- Sits in a clamped row of graphite blocks and electrode tabs, two to a row. It carries current from tab to tab and must yield a little, so that the row stays tight as it heats.
- Tabs: 24.25 mm apart, 30 mm high, with 40 mm of length to bear on.
- Two 8 mm rods cross the block, 20 mm apart, 9 mm from one long edge of the tabs.
- Clamp load: about 500 N in all, cold.
- From 20 to 480 °C one of the rods, of alumina, outgrows the row by up to 0.07 mm. The two blocks have to make that up between them.
- The tabs' graphite bears 38 MPa in tension.
- 2 mbar, silane and ammonia plasma, acid baths; no metal springs.
- 4,000 a year.

A solid block would hardly spring back, and a metal spring is ruled out, so the graphite itself has to flex. The block is 24.25 x 40 x 30 mm, milled, with 8.2 mm rod holes.

A slit 1 mm wide runs the full length, midway between the contact faces. It opens at the edge nearer the rods and goes 19 mm deep, past both holes, so the clamp load acts across it and bends the two halves together. A stock saw cuts it.

The slit ends in a 4.2 mm relief hole, which takes the sharp corner out of the most stressed place. An 8.9 mm web remains and also carries the current. The rods pull 16.5 mm from its middle: 500 x 16.5 / (40 x 8.9² / 6) = about 16 MPa on average, under half the strength. How much load is left when hot has to be tested.

The model, in build123d:

```python
"""Expansion block. The slit lets the row give a little when it is clamped and when it is hot."""

from build123d import *

PLATE_T = 2.25
GAP = 11
PITCH = PLATE_T + GAP
ROW_HOLE = 8.2
BLOCK_W = 2 * PITCH - PLATE_T
BLOCK_L = 40
BLOCK_H = 30
ROW_SPACING, ROW_EDGE = 20, 9
SLIT_W, SLIT_DEPTH, RELIEF_D = 1, 19, 4.2
STANDING = (Align.CENTER, Align.CENTER, Align.MIN)


def rod_holes():
    with Locations(Plane.YZ * Pos(0, ROW_EDGE)), GridLocations(ROW_SPACING, 0, 2, 1):
        Hole(ROW_HOLE / 2)


def make_standard_block():
    with BuildPart() as part:
        Box(BLOCK_W, BLOCK_L, BLOCK_H, align=STANDING)
        rod_holes()
    return part.part


with BuildPart() as part:
    add(make_standard_block())
    with BuildSketch(Plane.XZ), Locations((0, SLIT_DEPTH)):
        Rectangle(SLIT_W, SLIT_DEPTH, align=(Align.CENTER, Align.MAX))
        Circle(RELIEF_D / 2)
    extrude(amount=BLOCK_L / 2, both=True, mode=Mode.SUBTRACT)

result = part.part
```
